- Purpose: the driven gear that turns a robot's wrist-tilt shaft at half the motor's speed.
- Datum: the face of the circlip that holds the gear on the shaft's tail. Distances run toward the wrist.
- Shaft: 18 mm from 0 to 24 mm, then 20 mm. A key, 6 mm wide, stands 1.5 mm proud from 2.5 to 16.5 mm.
- Pinion: 30 teeth, module 1.5, 20° pressure angle, from 0 to 12 mm, on a centre 67.5 mm away.
- At 24 mm a ball bearing begins. Its inner ring is pressed onto the 20 mm length and must not creep back off it. Its outer ring, from about 28 mm diameter outward, turns at another speed.
- Peak torque 15.4 N m, at about 1,700 rpm, reversing all day in grease.
- 1,000 a year. The maker can't finish teeth after hardening.

Half speed from a 30-tooth pinion means 60 teeth, and module 1.5 puts the centres at 22.5 + 45 = 67.5 mm as asked. The teeth are 12 mm wide, like the pinion's. The force on them is only 15.4 / 0.045 = 342 N, so constant reversing and wear matter more than strength. That is why I choose 16MnCr5, hobbed and case-hardened. The flanks go to a contractor for honing.

The hub does a second job. It runs on to 24 mm, where it meets the shaft's step and keeps the bearing's inner ring from creeping back, so no separate spacer is needed. Over the last 5 mm it drops from 30 to 26 mm in diameter, which keeps it clear of the outer ring.

The keyway is broached through the full length. The key's rounded ends carry nothing, so 8 of its 14 mm count, and its side sees 15,400 / 9 / (1.5 × 8) = 143 MPa. The 18 mm bore is ground after hardening, so the teeth run true to the shaft.

CAD program (build123d, mm):

```python
"""Wheel 5. Its axis is z, and +z points toward the wrist. The circlip's face, the brief's 0, lies at z = 149."""

import math
from typing import NamedTuple
from build123d import *

PLAY = 0.04


def sin(angle):
    return math.sin(math.radians(angle))


def cos(angle):
    return math.cos(math.radians(angle))


def tan(angle):
    return math.tan(math.radians(angle))


def sign(side):
    return 1 if side[0] == "+" else -1


def spot(side, level, u=0, v=0):
    """The point at that level on the side's axis; u and v are the other two coordinates, in the order x, y, z."""
    point = [u, v]
    point.insert("XYZ".index(side[1]), level)
    return Vector(*point)


def way(side):
    return spot(side, sign(side))


def polar(radius, angle, centre=(0, 0)):
    return (centre[0] + radius * cos(angle), centre[1] + radius * sin(angle))


def ring(count, pcd, start=None, centre=(0, 0)):
    return tuple(polar(pcd / 2, (180 / count if start is None else start) + 360 * k / count, centre) for k in range(count))


def four(u, v, centre=(0, 0)):
    return tuple((centre[0] + i * u, centre[1] + j * v) for i, j in ((1, 1), (-1, 1), (-1, -1), (1, -1)))


def oblong(u0, v0, u1, v1, radius=0):
    return ((u0, v0, radius), (u1, v0, radius), (u1, v1, radius), (u0, v1, radius))


def mirrored(corners):
    """Closes half an outline by its mirror image in v."""
    return (*corners, *((c[0], -c[1], *c[2:]) for c in reversed(corners)))


class Turned(NamedTuple):
    """A turned piece along z from start: (diameter, end) for each step outside and in the bore. A bore of 0 is solid."""
    start: float
    outside: tuple
    bore: tuple = ()
    edge: float = 0.5

    @property
    def end(self):
        return self.outside[-1][1]

    def line(self, inside=False):
        """(radius, z) along the outside or the bore, with every edge chamfered. A step's third number is the diameter that it tapers to."""
        steps, out, z0, s = self.bore if inside else self.outside, [], self.start, -1 if inside else 1
        for k, (d, z1, *taper) in enumerate(steps):
            d1 = taper[0] if taper else d
            before = s * (d - steps[k - 1][-1 if len(steps[k - 1]) > 2 else 0]) / 2 if k else math.inf
            after = s * (d1 - steps[k + 1][0]) / 2 if k + 1 < len(steps) else math.inf
            a, b = (min(self.edge, rise) if d and rise > 0 and not taper else 0 for rise in (before, after))
            out += [(d / 2 - s * a, z0), (d / 2, z0 + a), (d1 / 2, z1 - b), (d1 / 2 - s * b, z1)]
            z0 = z1
        return [p for k, p in enumerate(out) if not k or math.dist(p, out[k - 1]) > 1e-6] or [(0, self.start), (0, self.end)]


class Teeth(NamedTuple):
    module: float
    count: int
    start: float
    end: float

    @property
    def pitch_r(self):
        return self.module * self.count / 2

    @property
    def tip_d(self):
        return self.module * (self.count + 2)


class Key(NamedTuple):
    """A DIN 6885 key in a shaft of diameter d; its middle lies at z."""
    d: float
    width: float
    height: float
    sunk: float
    length: float
    z: float

    @property
    def hub_r(self):
        return self.d / 2 - self.sunk + self.height + 0.3


class Reducer(NamedTuple):
    """A bought reducer. Its output face is z = 0; depths are measured back from it."""
    name: str
    ratio: int
    grams: int
    length: float
    out_d: float
    case_d: float
    flange_d: float
    case_from: float
    flange: tuple
    case_holes: tuple
    case_m: int
    out_holes: tuple
    out_m: int
    input_d: float
    hollow: float
    seal: tuple
    face_ring: tuple
    torque: tuple  # N m: rated, and while speeding up
    tail: tuple = (0, 0)  # diameter and length of a narrower end of the case, behind its length


REDUCERS = {
    1: Reducer("hollow cycloidal reducer size 200C, 35:1, with main bearings", 35, 46000, 105, 260, 310, 347, 10, (45, 70), ring(16, 329), 10, ring(12, 200), 12, 110, 76, (290, 14), (160, 3), (1960, 4900)),
    2: Reducer("cycloidal reducer size 380, 141:1, with main bearings and a hollow input gear, bore 38", 141, 42000, 125, 215, 255, 295, 12, (43, 68), ring(16, 276), 10, ring(12, 170), 12, 48, 50, (240, 12), (130, 3), (3720, 9310)),
    3: Reducer("cycloidal reducer size 125, 121:1, with main bearings and a hollow input gear, bore 38", 121, 13900, 80, 150, 186, 221, 10, (26, 46), ring(16, 204), 8, ring(12, 116), 10, 48, 50, (170, 10), (85, 3), (1225, 3060)),
    4: Reducer("hollow cycloidal reducer size 35, 41:1, with main bearings for a tilting moment of 2150 N m", 41, 9000, 70, 130, 160, 189, 6, (13, 33), ring(16, 175), 6, ring(12, 94), 8, 62, 30, (145, 7), (68, 2), (600, 1500)),
    5: Reducer("cycloidal reducer size 42N, 41:1, with main bearings", 41, 6300, 62, 104, 133, 159, 5, (34, 48), ring(12, 146), 6, mirrored([polar(41, a) for a in range(45, 180, 30)]), 8, 24, 0, (120, 7), (95, 1.5), (410, 1030)),
    6: Reducer("high-torque strain wave reducer size 32, 80:1, wrist unit 138 x 62 with output bearings", 80, 3200, 31, 90, 113, 138, 4, (9, 21), (*four(*polar(62.5, 15)), *four(*polar(62.5, 45))), 6, ring(12, 64, 15), 6, 24, 0, (100, 5), (52, 1.5), (153, 395), (88, 16)),
}
R1, R2, R3, R4, R5, R6 = REDUCERS.values()
BEARINGS = {"6901": (12, 24, 6), "6000": (10, 26, 8), "6804": (20, 32, 7), "6813": (65, 85, 10), "R6": (9.525, 22.225, 7.14)}
WRIST_MODULE = 1.5
WHEEL_TEETH = {4: Teeth(WRIST_MODULE, 90, 172, 184), 5: Teeth(WRIST_MODULE, 60, 149, 161), 6: Teeth(WRIST_MODULE, 50, 124, 136)}  # from and to along z
STUB_SEAT = 18
SLIDING_SEAT = BEARINGS["6804"][1] + PLAY / 2
WAVE_SPRING = (26.5, 31.5, 0.4, 2)
WHEEL_BEARING_X = WHEEL_TEETH[4].start + 1
WAVE_SPRING_X = WHEEL_BEARING_X + BEARINGS["6804"][2]
LOCKING_D = 19.05  # a keyless bush clamps wheel 6 on the inner shaft without play
WHEELS = {
    4: Turned(172, ((WHEEL_TEETH[4].tip_d, 184), (72, 187)), ((SLIDING_SEAT, WAVE_SPRING_X + WAVE_SPRING[3]), (25, 184), (R4.input_d, 187))),
    5: Turned(149, ((WHEEL_TEETH[5].tip_d, 161), (30, 168), (26, WHEEL_BEARING_X)), ((STUB_SEAT, WHEEL_BEARING_X),)),
    6: Turned(124, ((WHEEL_TEETH[6].tip_d, 136),), ((LOCKING_D, 136),), 0.3),
}
REAR_KEY = Key(STUB_SEAT, 6, 4, 2.5, 14, 158.5)


def rounded_path(corners):
    """For each corner (u, v, radius) of a closed outline: where its arc starts, its middle, where it ends, its centre, and whether it turns left."""
    out = []
    for k, corner in enumerate(corners):
        p, radius = Vector(*corner[:2]), corner[2] if len(corner) > 2 else 0
        a, b = ((Vector(*q[:2]) - p).normalized() for q in (corners[k - 1], corners[(k + 1) % len(corners)]))
        half, inward = a.get_angle(b) / 2, (a + b).normalized() if radius else Vector()
        centre = p + inward * (radius / sin(half))
        points = (p + a * (radius / tan(half)), centre - inward * radius, p + b * (radius / tan(half)), centre)
        out.append((*((q.X, q.Y) for q in points), a.cross(b).Z < 0))
    return out


def outline(corners, side="+Z", level=0):
    """A sketch of lines and corner arcs that faces that side."""
    path, edges = [[spot(side, level, *p) for p in arc[:3]] for arc in rounded_path(corners)], []
    for before, (start, middle, end) in zip([path[-1], *path], path):
        if (start - before[2]).length > 1e-6:
            edges.append(Edge.make_line(before[2], start))
        if (end - start).length > 1e-6:
            edges.append(Edge.make_three_point_arc(start, middle, end))
    face = Face(Wire(edges))
    return face if face.normal_at().dot(way(side)) > 0 else outline(corners[::-1], side, level)


def prism(corners, axis, start, end, taper=0, edge=0):
    """An outline drawn from one level to another, with draft and a rounded far edge."""
    side = ("+" if end > start else "-") + axis
    with BuildPart() as part:
        extrude(outline(corners, side, start), abs(end - start), taper=taper)
        if edge:
            fillet(part.faces().sort_by(Axis((0, 0, 0), way(side)))[-1].edges(), edge)
    return part.part


def turn(piece):
    """Revolves a turned piece's profile into the piece that is being built."""
    revolve(outline((*piece.line(), *piece.line(True)[::-1]), "-Y"), Axis.Z)


def gap_flank(module, count):
    """(radius, half angle) up one flank of a tooth gap: 20 degree involute, with backlash."""
    pitch_r = module * count / 2
    base_r, root_r = pitch_r * cos(20), pitch_r - 1.25 * module
    roll = lambda r: math.sqrt(max((r / base_r) ** 2 - 1, 0)) - math.acos(min(base_r / r, 1))
    half = lambda r: math.degrees(math.pi / 2 / count + backlash(module) / 2 / pitch_r + roll(r) - roll(pitch_r))
    return [(r, half(r)) for r in (root_r, max(base_r, root_r + 0.25 * module), pitch_r, pitch_r + 1.1 * module)]


def backlash(module):
    return 0.05 * module


def tooth_gap(flank, place):
    """The outline of one gap; place puts a (radius, angle) in space."""
    a, b = ([place(r, s * angle) for r, angle in flank] for s in (1, -1))
    return Wire([Edge.make_line(b[0], a[0]), Edge.make_line(a[0], a[1]), Edge.make_three_point_arc(*a[1:]), Edge.make_line(a[3], b[3]), Edge.make_three_point_arc(*b[:0:-1]), Edge.make_line(b[1], b[0])])


def hob(teeth):
    """Cuts spur teeth into the piece that is being built; a tooth points along +x."""
    gap = Solid.extrude(Face(tooth_gap(gap_flank(teeth.module, teeth.count), lambda r, a: (*polar(r, a), teeth.start - 0.1))), (0, 0, teeth.end - teeth.start + 0.2))
    with PolarLocations(0, teeth.count, 180 / teeth.count):
        add(gap, mode=Mode.SUBTRACT)


def keyway(key, start, end):
    add(prism(oblong(0, -key.width / 2, key.hub_r, key.width / 2), "Z", start, end), mode=Mode.SUBTRACT)


blank = WHEELS[5]
teeth = WHEEL_TEETH[5]
key = REAR_KEY

with BuildPart() as gear:
    turn(blank)
    keyway(key, blank.start, blank.end)
    hob(teeth)

result = gear.part
```
